An encoder's glass disc has to sit on the end of a motor shaft at an exact height, and be set to any angle before it is locked. Heights are from the shaft's shoulder.

- Shaft end: 7.992 mm in diameter, 8 mm long, with an M3 thread. The shoulder is 11 mm across.
- A shim ring 8 x 14, normally 0.5 mm and picked between 0.2 and 1.2 mm, lies on the shoulder.
- Disc: bore 8.2 mm, 1 mm thick, underside at 9.65 mm with the normal shim. Above it come a 1 mm spacer and a push-on ring for 8 mm.
- The disc's track may run 0.2 mm off centre at most.
- A tube key and a driver reach in through an 11 mm hole in a board at 17.5 mm. The screw gets 0.8 N m.
- The hub turns inside a 15 mm bore.
- 5,000 rpm, 0 to 100 C, 50,000 a year.

Height and centring come from two separate surfaces, so neither disturbs the other. The hub is turned from 6061-T6, with its seating face and socket cut in one chucking so that they are square.

The socket is 8 H6 and slides on the shaft end with about 0.01 mm of play. The disc's 8.2 mm bore can shift 0.1 mm to any side on the 8 mm neck. That is room to centre the track: with the hub turning on an arbor in its socket, it is set to 0.005 mm under a microscope before the disc's adhesive is cured. The socket's play adds 0.01 mm at most, so the track runs up to about 0.015 mm off centre, far inside the 0.2 mm allowed. The socket is 8 mm deep, like the shaft end, so its floor clears the shaft by the shim's thickness and only the shoulder seats. From mouth to disc is 9.15 mm, which with the 0.5 mm shim makes 9.65.

The body is 14 mm in diameter and leaves 0.5 mm all round in the bore. An 8 mm neck, 6 mm long, takes disc, spacer and ring. Two flats at its top, 7 mm apart and 2.5 mm high, let the key hold the angle while the screw is tightened.

The screw pulls about 1.3 kN, and an estimated 2.1 kN at 100 C, as aluminium outgrows steel. The 1.15 mm web over the socket then sees 2,100 / (π × 8 × 1.15) = 73 MPa of shear.

The part in CadQuery (millimetres):

```python
"""Disc hub. Its socket centres it, and its screw clamps its mouth on the shim and the shaft's shoulder, at any angle; the flats hold it meanwhile.

z = 0 is the hub's mouth, on top of the shim: 0.5 above the shaft's shoulder with the normal shim. The constants that end in _AT count from the motor's mounting face."""

import cadquery as cq

FRONT_L = 20
FRAME_L = 55
REAR_L = 19
M3_CLEAR = 3.4
REAR_AT = FRONT_L + FRAME_L
BREAK = 0.3
PLATFORM_H = 2
SHAFT_END_D = 8
HUB_SHOULDER_AT = 91
BASE_AT = REAR_AT + REAR_L + PLATFORM_H
BASE_T = 2
DETECTOR_T = 1
SENSOR_H = 0.9
DISC_GAP = 0.75
HUB_D, HUB_NECK_D, HUB_NECK_L, HUB_SOCKET, HUB_FLATS, HUB_FLATS_L = 14, 8, 6, 8, 7, 2.5
HUB_SHIM = (14, 8.06, 0.5)  # DIN 988, between the hub and the shaft's shoulder; a pack of 0.2 to 1.2 is picked to set the disc's gap
DETECTOR_AT = BASE_AT + BASE_T
DISC_AT = DETECTOR_AT + DETECTOR_T + SENSOR_H + DISC_GAP
HUB_AT = HUB_SHOULDER_AT + HUB_SHIM[2]

HUB_STEP = DISC_AT - HUB_AT
HUB_L = HUB_STEP + HUB_NECK_L
HUB_PROFILE = [(HUB_NECK_D / 2 - 0.5, HUB_L), (HUB_NECK_D / 2, HUB_L - 0.5), (HUB_NECK_D / 2, HUB_STEP), (HUB_D / 2, HUB_STEP)]
HUB_BORE_PROFILE = [(SHAFT_END_D / 2 + BREAK, 0), (SHAFT_END_D / 2, BREAK), (SHAFT_END_D / 2, HUB_SOCKET), (M3_CLEAR / 2, HUB_SOCKET)]

hub = (
    cq.Workplane("XZ")
    .polyline([(M3_CLEAR / 2, HUB_L), *HUB_PROFILE, (HUB_D / 2, BREAK), (HUB_D / 2 - BREAK, 0), *HUB_BORE_PROFILE])
    .close()
    .revolve(360, (0, 0, 0), (0, 1, 0))
)
flats = (
    cq.Workplane("XY", origin=(0, 0, HUB_L))
    .rarray(1, HUB_FLATS + HUB_D, 1, 2)
    .rect(HUB_D, HUB_D)
    .extrude(-HUB_FLATS_L)
)

result = hub.cut(flats)
```
